Where two harnesses meet inside a robot's elbow, their plugs are strapped to a twin air union, and this piece carries the union across the open back of the casting. Taking the elbow joint's axis as zero height and the casting's middle as zero width, the casting has M4 threads at (±43.5, 1), on ledges that begin 38.5 mm from the middle. The union needs an M4 thread at (0, −13) and a seat 10 × 17 mm. Cable brackets occupy the ledges above a height of 10 mm. A motor ends 13 mm in front of the mounting face. When someone parts the plugs, allow for a 50 N pull. The space is dry and covered, and 3,000 pieces are wanted a year.

The screws and the union's seat differ in height by 14 mm, so the piece is a flat strip with a tongue hanging from its middle. The strip is 100 mm long and 10 mm high and ends at a height of 6 mm, 4 mm below the cable brackets. The tongue narrows from 40 to 24 mm and leaves room round the union's foot.

Steel of 3 mm gives the M4 thread about four turns, so no nut has to be held over the motor. A 50 N pull bends the strip most where the tongue begins, 20 mm from the middle: 25 × 23.5 / 15 = 39 MPa, well within plain DC01.

It is laser cut from sheet, tapped in a jig and zinc plated. No bend is needed, because the ledges and the union's seat can share one plane.

CAD program (build123d, mm):

```python
"""Plug bridge."""

from build123d import *

def both_sides(half):
    return [*half, *((-u, v) for u, v in half[::-1])]


ELBOW_UNION = (0, -13)
BRIDGE, BRIDGE_SCREWS, BRIDGE_THICK = [(12, -24), (20, -4), (50, -4), (50, 6)], both_sides([(43.5, 1)]), 3
CLEAR = {3: 3.4, 4: 4.5, 5: 5.5, 6: 6.6, 10: 11}


def rounded_outline(corners, radius):
    with BuildSketch() as outline:
        Polygon(*corners, align=None)
        fillet(outline.vertices(), radius)
    return outline.sketch


with BuildPart() as plate:
    extrude(rounded_outline(both_sides(BRIDGE), 3), BRIDGE_THICK)
    with Locations(*BRIDGE_SCREWS):
        Hole(CLEAR[4] / 2)
    with Locations(ELBOW_UNION):
        Hole(2)

result = plate.part
```
